A toy rover's track sprocket is driven through this shaft. All positions are in mm from its inner end.

Plain bearings of 2.65 bore hold it from 0 to 1.6 and from 4.1 to 5.2. A loose gear, also 2.65 in bore, spins on it from 5.4 to 12.4. The driving gear, plastic, fills 12.6 to 20.5, and its outer hub runs in a bearing centred at 17.7. The shaft passes the hull's wall, from 33.7 to 35.7, in a slot 4.4 wide. The plastic sprocket ends at 60.8, with the track's pull centred at 48.3. Three crush ribs in its hub, on a 3.92 circle, centre it on the shaft from 43.9 to 52.9. A bronze bush of 2.5 bore supports the shaft from 61.2 to 65.2. There is room up to 69.

Gear and sprocket are pushed on from opposite ends and must stop at the right place. Torque is up to 0.135 N m and the track pulls sideways with 8 N. Room air, a little grease. 200,000 a year.

Torque has to pass between steel and plastic twice, and a press fit on a round shaft would creep loose. So each hub sits on a hexagon, 3 mm across flats and 7.7 mm long. Torsion there is 5.3 × 135 / 27 = 27 MPa, little for steel.

Between the hexagons the body is 4 mm round, from 20.5 to 52.9 mm. It crushes the sprocket's ribs by 0.04 mm and clears the hull's slot by 0.2 mm a side. Its shoulders stop both hubs where they belong. The track's pull bends it by 80 N mm, or 13 MPa, and the outer hexagon sees about 20 MPa at the shoulder.

The inner journal is 2.5 mm, for the plain bearings and the loose gear. The outer one is 2.45 mm, because the bush has its nominal bore and the running play must come off the shaft. Both tips are chamfered. The shaft is 66 mm long.

Every section steps down from the middle, which suits cold heading from C10C wire at 200,000 a year. Tumbling and 4 µm of nickel finish it.

The part in CadQuery (millimetres):

```python
"""Output shaft. A journal and a hexagon at each end of a stout body."""

import math
import cadquery as cq

PLAY = 0.2
LEAD_IN = 0.3
TRACK_X = 80
HUB_ZS = (-12.4, 12.5)
BUSH_PLAY = 0.05
SHAFT_D = 2.5
SHAFT_X = 31.7
SHAFT_L = 66
BUSH_JOURNAL_D = SHAFT_D - BUSH_PLAY  # the output shaft's outer end, in the bush's nominal bore
SHAFT_BODY_D = 4
HEX_AF = 3
HEX_L = 7.7
GEAR_X = 33.5
GEAR_STEP = 3.6
OUTPUT_X, OUTPUT_L = GEAR_X + 3 * GEAR_STEP, HEX_L + PLAY
SHOULDER_XS = (OUTPUT_X + OUTPUT_L, TRACK_X + HUB_ZS[1] - OUTPUT_L)


start, end = (x - SHAFT_X for x in SHOULDER_XS)
journals = (
    cq.Workplane("XY")
    .circle(SHAFT_D / 2)
    .extrude(start)
    .faces(">Z")
    .workplane()
    .circle(BUSH_JOURNAL_D / 2)
    .extrude(SHAFT_L - start)
    .faces("<Z or >Z")
    .edges()
    .chamfer(LEAD_IN)
)
hexagon = (
    cq.Workplane("XY", origin=(0, 0, start - HEX_L))
    .polygon(6, HEX_AF / math.cos(math.radians(30)))
    .extrude(end - start + 2 * HEX_L)
)
body = cq.Workplane("XY", origin=(0, 0, start)).circle(SHAFT_BODY_D / 2).extrude(end - start)

result = journals.union(hexagon).union(body)
```
